In the housing of a telescopic subsea arm, this part joins two side plates and forms the roof over the sliding boom. From the middle of its underside's rear edge, the side plates' inner faces stand 43 mm to each side and rise 20 mm, with grooves 3 mm deep from 0 to 7 mm up, and 9 mm screw holes 12 mm up at 9, 100, 200, 300, 398 and 464 mm forward; the housing's mouth is at 483 mm, where a frame has an M4 screw 7 mm up. A boom pad pushes up with 16 kN at 374 mm, and a fixed pad of 36 × 76 × 4.9 mm must be held at the mouth, 2.9 mm proud. Seawater; 30 a year.

The pad's 16 kN should not hang on screws. Keys along both edges, 7 mm high, enter the side plates' grooves by 2.7 mm. Even if only the pad's own 36 mm of length works, 8 kN a side gives about 80 MPa, within 6061-T6's yield of about 240.

The screws pull the side plates against the plate's shoulders, 86 mm apart, and the keys' tips stay 0.3 mm clear of the grooves' floors. So one pair of faces sets the width.

Full thickness, 20 mm, is needed only round the M8 threads. Between them five pockets, 10 mm deep, take out about 0.7 kg and leave 16 mm wide lands for the screws. The mouth pad lies in a recess 2 mm deep that is open to the front, so it slides out once the frame is off. Milling from plate gives all of this, in seawater-proof aluminium with an anodised skin.

CAD program (build123d, mm):

```python
"""Top plate. X runs forward and Z up; the middle of the underside's rear edge is at (62, 0, 108)."""

import math
from build123d import *

COARSE = {3: 0.5, 4: 0.7, 5: 0.8, 6: 1, 8: 1.25, 10: 1.5}
BOOM_V = 58
INSIDE_Y = 43
MOUTH_U = 545
ROOF_V = (108, 128)
PLATES_U = 62
SCREW_U, SCREW_V = (71, 162, 262, 362, 460, 526), (0, 120)
ROOF_KEY = (108, 115)
KEY_DEPTH = 3
SEAT_RELIEF = 0.3  # top and bottom plate bear only on the level that their screws go into; the other stands this far clear
POCKET_R = 7
POCKET_FILLET = 4
ROOF_POCKET = 10
FRAME_THREAD = 9.5
PAD = (36, 76, 4.9)
PAD_R = 6.5
PAD_RECESS = 2
FRAME_SCREWS = [(y, v) for y in (-48, 48) for v in (-43, 43)] + [(0, -57), (0, 57)]
WAYS = {"+X": (1, 0, 0), "-X": (-1, 0, 0), "+Y": (0, 1, 0), "-Y": (0, -1, 0), "+Z": (0, 0, 1), "-Z": (0, 0, -1)}


def belt(*wheels):
    """The outline of a belt led anticlockwise round wheels (x, y, r): r > 0 is a boss, r < 0 a hollow, 0 a sharp corner."""
    runs, edges = [], []
    for (x0, y0, r0), (x1, y1, r1) in zip(wheels, (*wheels[1:], wheels[0])):
        way = math.atan2(y1 - y0, x1 - x0) - math.asin((r1 - r0) / math.hypot(x1 - x0, y1 - y0))
        along, right = Vector(math.cos(way), math.sin(way)), Vector(math.sin(way), -math.cos(way))
        runs.append((Vector(x0, y0) + right * r0, Vector(x1, y1) + right * r1, along))
    for (start, end, along), (following, _, _) in zip(runs, (*runs[1:], runs[0])):
        edges.append(Edge.make_line(start, end))
        if (following - end).length > 1e-6:
            edges.append(Edge.make_tangent_arc(end, along, following))
    return Face(Wire(edges))


def outline(*corners):
    """A polygon of corners (x, y) or (x, y, fillet radius), anticlockwise."""
    wheels = []
    for before, corner, after in zip((corners[-1], *corners), corners, (*corners[1:], corners[0])):
        at, r = Vector(*corner[:2]), corner[2] if len(corner) > 2 else 0
        come, go = (at - Vector(*before[:2])).normalized(), (Vector(*after[:2]) - at).normalized()
        centre = at + (go - come).normalized() * (r / math.sqrt((1 + come.dot(go)) / 2))
        wheels.append((centre.X, centre.Y, math.copysign(r, come.cross(go).Z)))
    return belt(*wheels)


def panel(x0, y0, x1, y1, r=0):
    return outline((x0, y0, r), (x1, y0, r), (x1, y1, r), (x0, y1, r))


def prism(sketch, axis, start, end, mode=Mode.ADD):
    """Extrudes a sketch from start to end along an axis. The sketch lies in (y, z) for X, (x, z) for Y and (x, y) for Z."""
    plane = {"X": Plane.YZ.offset(start), "Y": Plane.XZ.offset(-start), "Z": Plane.XY.offset(start)}[axis]
    return extrude(plane * sketch, amount=end - start, dir=WAYS["+" + axis], mode=mode)


def facing(point, way):
    return Location(Plane(point, z_dir=WAYS.get(way, way)))


def holes(points, way, *steps):
    """Holes at points of a face that looks this way; each step is (diameter, depth)."""
    for d, depth in steps:
        with Locations([facing(p, way) for p in points]):
            Cylinder(d / 2, depth, align=(Align.CENTER, Align.CENTER, Align.MAX), mode=Mode.SUBTRACT)


def tapped(d, depth, pitch=None):
    """The steps of a blind tapped hole: the thread, and the core two pitches deeper."""
    pitch = pitch or COARSE[d]
    return (d, depth), (round(d - pitch + 0.01, 1), depth + 2 * pitch)


def rim(builder, axis, end=-1):
    """The edges of the outermost faces along an axis."""
    return builder.faces().filter_by(axis).group_by(axis)[end].edges()


def pad_outline(u, across, play=0.0, beyond=0):
    """A wear pad that begins at u, or with play its recess; those at the mouth run out, so that their pads slide out behind the frame."""
    return panel(u - play, across - PAD[1] / 2 - play, u + PAD[0] + play + beyond, across + PAD[1] / 2 + play, PAD_R + play)


FRONT_PAD_U = MOUTH_U - PAD[0]


def cross_plate(inner, outer, key, screw_v, bays, depth):
    """A top or bottom plate: pockets on its outer face between the screws, a wear pad's recess on its inner one."""
    out, on_keys = math.copysign(1, outer - inner), key[0] < screw_v < key[1]
    shoulder, tip = (INSIDE_Y - SEAT_RELIEF, INSIDE_Y + KEY_DEPTH) if on_keys else (INSIDE_Y, INSIDE_Y + KEY_DEPTH - SEAT_RELIEF)
    with BuildPart() as plate:
        prism(panel(PLATES_U, -shoulder, MOUTH_U, shoulder), "Z", inner, outer)
        prism(panel(PLATES_U, -tip, MOUTH_U, tip), "Z", *key)
        for start, end in bays:
            with BuildPart(mode=Mode.SUBTRACT) as room:
                prism(panel(start + 8, 8 - INSIDE_Y, end - 8, INSIDE_Y - 8, POCKET_R), "Z", outer, outer - out * depth)
                fillet(rim(room, Axis.Z, 0 if out > 0 else -1), POCKET_FILLET)
        prism(pad_outline(FRONT_PAD_U, 0, 0.05, 10), "Z", inner, inner + out * PAD_RECESS, Mode.SUBTRACT)
        for way, side in (("+Y", 1), ("-Y", -1)):
            holes([(u, side * (INSIDE_Y + KEY_DEPTH), screw_v) for u in SCREW_U], way, *tapped(8, 14 + KEY_DEPTH))
        holes([(MOUTH_U, 0, BOOM_V + v) for y, v in FRAME_SCREWS if y == 0 and v * out > 0], "+X", *tapped(4, FRAME_THREAD))
    return plate.part


result = cross_plate(*ROOF_V, ROOF_KEY, SCREW_V[1], list(zip(SCREW_U, SCREW_U[1:])), ROOF_POCKET)
```
